- Upright at the front of a field robot. It joins two horizontal boom tubes to a beam that carries a lidar and other sensors.
- Datum: axis of the lower boom tube. The upper one is 285 mm higher; the beam's underside is 857 mm above the datum.
- Each boom tube ends in a flange on the rear face, with four M6 screws 25 mm apart across and 68 mm apart in height.
- The beam is 100 mm wide and rests on the upper end. Corner plates on both sides take M6 screws.
- Load: 12.3 kg hung 295 mm ahead of the mast's middle, with jolts to 3 g.
- Cables climb one side. Users will want to add clips and small brackets.
- Nothing may hang more than 600 mm below the datum, where the crop begins.
- Ten a year, outdoors.

Everything that meets this part is screwed on, and users will add more. A bought slotted profile, 100 x 50 mm, gives threads anywhere along its length with slot nuts, so the mast has no drilled holes at all. Its slots lie 25 mm apart, which matches the boom flanges across; in height the nuts slide to suit. The narrow sides have two slots each, for the corner plates and cable clips.

Sawing both ends square is the only shaping. The length is 1,257 mm: 857 mm up to the beam, which rests on the sawn end, and 400 mm below the lower tube, inside the limit.

The rear face lies 25 mm behind the mast's middle, so a 3 g jolt gives 12.3 x 9.81 x 3 x 0.32 = 116 N m there, which the two boom flanges take as 406 N each. 6063-T6 is the usual alloy for such profiles, and anodising suits it outdoors.

The model, in build123d:

```python
"""Mast. Its foot is z = 0, 400 mm below the lower boom tube's axis; MAST_FOOT and BEAM_Z are heights above the ground."""

import math
from build123d import *

PROFILE_W, PROFILE_H, SLOT_PITCH = 100, 50, 25  # 25-series slotted profile
SLOT_OPEN, SLOT_LIP, SLOT_W, SLOT_SIDE, SLOT_DEEP, SLOT_FLOOR = 6.5, 2.2, 12, 4.6, 7.8, 6.5
MAST_FOOT = 1105
BEAM_Z = 2362
CUT = Mode.SUBTRACT


def sin(angle):
    return math.sin(math.radians(angle))


def cos(angle):
    return math.cos(math.radians(angle))


def outline(points, plane=Plane.XY, radius=0):
    with BuildSketch(plane) as sketch:
        with BuildLine():
            Polyline(*points, close=True)
        make_face()
        if radius:
            fillet(sketch.vertices(), radius)
    return sketch.sketch


def profile_outline():
    """Four slots on each wide face and two on each narrow one."""
    slot = [(-SLOT_OPEN / 2, 0), (-SLOT_OPEN / 2, SLOT_LIP), (-SLOT_W / 2, SLOT_LIP), (-SLOT_W / 2, SLOT_SIDE), (-SLOT_FLOOR / 2, SLOT_DEEP)]
    slot += [(-along, deep) for along, deep in reversed(slot)]
    points = []
    for angle, width, out in ((0, PROFILE_W, PROFILE_H), (90, PROFILE_H, PROFILE_W), (180, PROFILE_W, PROFILE_H), (270, PROFILE_H, PROFILE_W)):
        middles = [SLOT_PITCH * (k + 0.5) - width / 2 for k in range(width // SLOT_PITCH)]
        face = [(1 - width / 2, 0), *[(middle + along, deep) for middle in middles for along, deep in slot], (width / 2 - 1, 0)]
        points += [(x * cos(angle) - (deep - out / 2) * sin(angle), x * sin(angle) + (deep - out / 2) * cos(angle)) for x, deep in face]
    return points


def profile_voids():
    """Two voids that reach up between the slots, with a web between them."""
    wall = 2
    floor, end, skin = PROFILE_H / 2 - SLOT_DEEP - wall, PROFILE_W / 2 - SLOT_DEEP - wall, PROFILE_H / 2 - SLOT_LIP
    root, tip = SLOT_PITCH / 2 - SLOT_FLOOR / 2 - wall / 2, SLOT_PITCH / 2 - SLOT_W / 2 - wall
    upper = [(end, floor), (SLOT_PITCH + root, floor), (SLOT_PITCH + tip, floor + 4), (SLOT_PITCH + tip, skin), (SLOT_PITCH - tip, skin), (SLOT_PITCH - tip, floor + 4), (SLOT_PITCH - root, floor), (root, floor), (tip, floor + 4), (tip, skin), (wall / 2, skin)]
    void = upper + [(x, -y) for x, y in reversed(upper)]
    return [void, [(-x, -y) for x, y in void]]


length = BEAM_Z - MAST_FOOT

with BuildPart() as part:
    with BuildSketch():
        add(outline(profile_outline()))
        for void in profile_voids():
            add(outline(void), mode=CUT)
    extrude(amount=length)

result = part.part
```
